This bracket is the moving half of a servo joint in a walking robot. Dimensions are from the joint axis and the servo's middle.

1. It fastens to two 20 mm discs, one on each side of the servo, with outer faces 52 mm apart. Each has four M2.5 threads on a 14 mm circle. A driven disc is held by a central M3 screw with a 5.6 mm head, put in through the bracket. The free disc can slide on its pin, 0.4 mm outward and 0.5 mm inward, to let the bracket on; the 7 mm head of the screw that keeps it there stays put, 25.9 mm from the middle.
2. Between the discs sits the servo case: 20 mm wide, reaching 10 mm from the axis at its nose and 30 mm at its tail. The bracket that holds it, with its screw heads, reaches 23.8 mm either side of the middle.
3. In some joints the tail lies square to the bracket; the bracket must then swing 45 degrees towards it.
4. Its far end bolts to another bracket or disc with four M2.5 screws on a 14 mm circle, and should be close to the axis.
5. The servo stalls at 1.5 N m, through one disc only.
6. Indoor use, with falls. 14,000 a year.

Fourteen thousand a year with two bends each is work for a progressive die, so the bracket is a plain U from a 20 mm wide strip of 2 mm 5052, anodised afterwards.

The cheeks stand 52 mm apart inside, to lie on the discs, and pass the holding bracket's screw heads with 2.2 mm to spare. Their ends are rounded to the discs' 10 mm radius. They slide on past the free disc's screw head with 0.1 mm to spare. A bracket bent 0.5 mm tight has to spring over it, 0.2 mm at each cheek: 3 × 70,000 × 2 × 0.2 / (2 × 27.5²) is about 56 MPa, well below the sheet's yield of about 190 MPa. At stall one cheek carries the whole torque and twists the web, where 14.6 mm of width is left beside the outer holes: 3 × 1,500 / (14.6 × 2²) is about 77 MPa of shear, below the sheet's yield of about 110 MPa in shear.

The swing sets the length. With the web's outer face 27.5 mm from the axis, its inner edge meets the servo case at 47 degrees, just past the 45 asked.

Web and cheeks carry the 14 mm circle round an 8 mm hole, which clears the heads of both discs' central screws. There are four further holes in the web and two in each cheek.

The model, in FreeCAD:

```python
"""Yoke."""

import math
import FreeCAD as App
import Part
from FreeCAD import Vector

THICK = 2.0
CASE_CLEAR = 2.2
M25_CLEAR = 2.7
DISC_FACE = 26.0
BOLT_CIRCLE, CENTRE_HOLE = 14.0, 8.0
BRACKET_W = 20.0
YOKE_REACH, YOKE_SPAN, YOKE_SPARE_X = 27.5, 2 * (DISC_FACE + THICK), 16.5
BOLT_STEP = BOLT_CIRCLE / 2 * math.sin(math.radians(45))
SIDES = (1, -1)


def horn_holes(at=(0, 0), turn=45, d=M25_CLEAR):
    """The discs' pattern: four holes on the bolt circle round a centre hole."""
    x, y = at
    holes = [(x, y, CENTRE_HOLE)]
    for i in range(4):
        a = math.radians(turn + 90 * i)
        holes.append((x + BOLT_CIRCLE / 2 * math.cos(a), y + BOLT_CIRCLE / 2 * math.sin(a), d))
    return holes


def round_cheek(centre):
    """The yoke's outline seen along x, as a solid longer than the span."""
    w, x = BRACKET_W / 2, -YOKE_SPAN
    low_left, low_right = Vector(x, -w, -THICK), Vector(x, w, -THICK)
    left, right = Vector(x, -w, centre), Vector(x, w, centre)
    outline = Part.Wire([
        Part.LineSegment(low_left, low_right).toShape(),
        Part.LineSegment(low_right, right).toShape(),
        Part.Arc(right, Vector(x, 0, centre + w), left).toShape(),
        Part.LineSegment(left, low_left).toShape(),
    ])
    return Part.Face(outline).extrude(Vector(2 * YOKE_SPAN, 0, 0))


def bend_block(span, bottom, top, radius):
    """A block across the span, with its two lower edges along y rounded to a bend's radius."""
    block = Part.makeBox(span, 2 * BRACKET_W, top - bottom, Vector(-span / 2, -BRACKET_W, bottom))
    edges = [e for e in block.Edges
             if abs(e.CenterOfMass.z - bottom) < 1e-6
             and abs(abs(e.CenterOfMass.x) - span / 2) < 1e-6]
    return block.makeFillet(radius, edges)


def yoke_web():
    holes = horn_holes()
    for sx in SIDES:
        for sy in SIDES:
            holes.append((sx * YOKE_SPARE_X, sy * BOLT_STEP, M25_CLEAR))
    return [Part.makeCylinder(d / 2, 3 * THICK, Vector(x, y, -THICK)) for x, y, d in holes]


def yoke_cheek():
    holes = horn_holes((0, YOKE_REACH), 0)
    for side in SIDES:
        holes.append((side * BOLT_STEP, YOKE_REACH - BOLT_STEP, CASE_CLEAR))
    return [Part.makeCylinder(d / 2, 2 * YOKE_SPAN, Vector(-YOKE_SPAN, y, z), Vector(1, 0, 0))
            for y, z, d in holes]


def make_yoke():
    """Long U that spans a servo's horn and idler, the driven and the free disc.

    z = 0 is the web's outer face; the joint axis lies along x at z = YOKE_REACH, and x = 0 is the servo's middle.
    """
    top = YOKE_REACH + BRACKET_W
    yoke = bend_block(YOKE_SPAN, 0, top, 2 * THICK)
    yoke = yoke.cut(bend_block(YOKE_SPAN - 2 * THICK, THICK, top + THICK, THICK))
    yoke = yoke.common(round_cheek(YOKE_REACH))
    return yoke.cut(yoke_web() + yoke_cheek()).removeSplitter()


result = make_yoke()
Part.show(result)
```
